We need buoyancy on both flanks of an underwater hull-cleaning robot. Each flank has a gap 47 mm wide between the housing wall and a flat side plate. The plate has windows, with solid lands round them.

Measured aft from the robot's middle (y) and up from the cleaned hull (z), the space runs from a rib that ends at y = 9.5 to y = 130. Below, screw heads reach z = 89; above, a flange starts at z = 197. The rear axle's head, 22 mm across, stands 2 mm out of the plate at y = 107, z = 103.

Each flank should displace at least 0.4 litre. The fitter must be able to take some away, because every robot is trimmed in a tank. It works in sea water to 4 m. Plan for 50 robots a year, two flanks each.

The gap is filled with two identical layers of closed-cell foam a side, each 22 mm thick. Together they take 44 of the 47 mm. Foam needs no sealed skin, so the fitter can trim it with a knife and it still floats.

The outline runs from y = 12 to 125 and z = 92 to 192, which clears the rib by 2.5 mm and the screw heads by 3 mm. The lower rear corner is cut away behind y = 90 up to z = 120, so the axle head has 6 mm of room. Corners are rounded by 6 mm.

One layer has an area of about 10,290 mm², so it displaces 0.226 litre, and a flank 0.45 litre. At 4 m the sea presses on it with 0.04 MPa. A soft foam shrinks under that, and a loss of 12% would bring the flank below 0.4 litre. So the sheet must be a rigid closed-cell foam, such as PVC foam of 60 kg/m³, which bears over 0.5 MPa and can still be cut with a knife. It is a flat shape with square edges, cut straight from sheet. The first layer is glued to the plate's lands, the second to the first.

CAD program (build123d, mm):

```python
"""Side float. Closed-cell foam between the housing and a side plate. x is the robot's y, y its z; z runs through the layer's thickness"""

from build123d import *

SIDE_FLOAT, SIDE_FLOAT_T = [(12, 92), (90, 92), (90, 120), (125, 120), (125, 192), (12, 192)], 22  # two layers a side, cut down to trim each robot


def outline(points, plane=Plane.XY, r=0):
    """A polygon on a plane, its corners rounded by r."""
    area = sum(a[0] * b[1] - b[0] * a[1] for a, b in zip(points, [*points[1:], points[0]]))
    with BuildSketch(plane) as sketch:
        Polygon(*(points if area > 0 else points[::-1]), align=None)
        if r:
            fillet(sketch.vertices(), r)
    return sketch.sketch


with BuildPart() as foam:
    extrude(outline(SIDE_FLOAT, r=6), SIDE_FLOAT_T)

result = foam.part
```
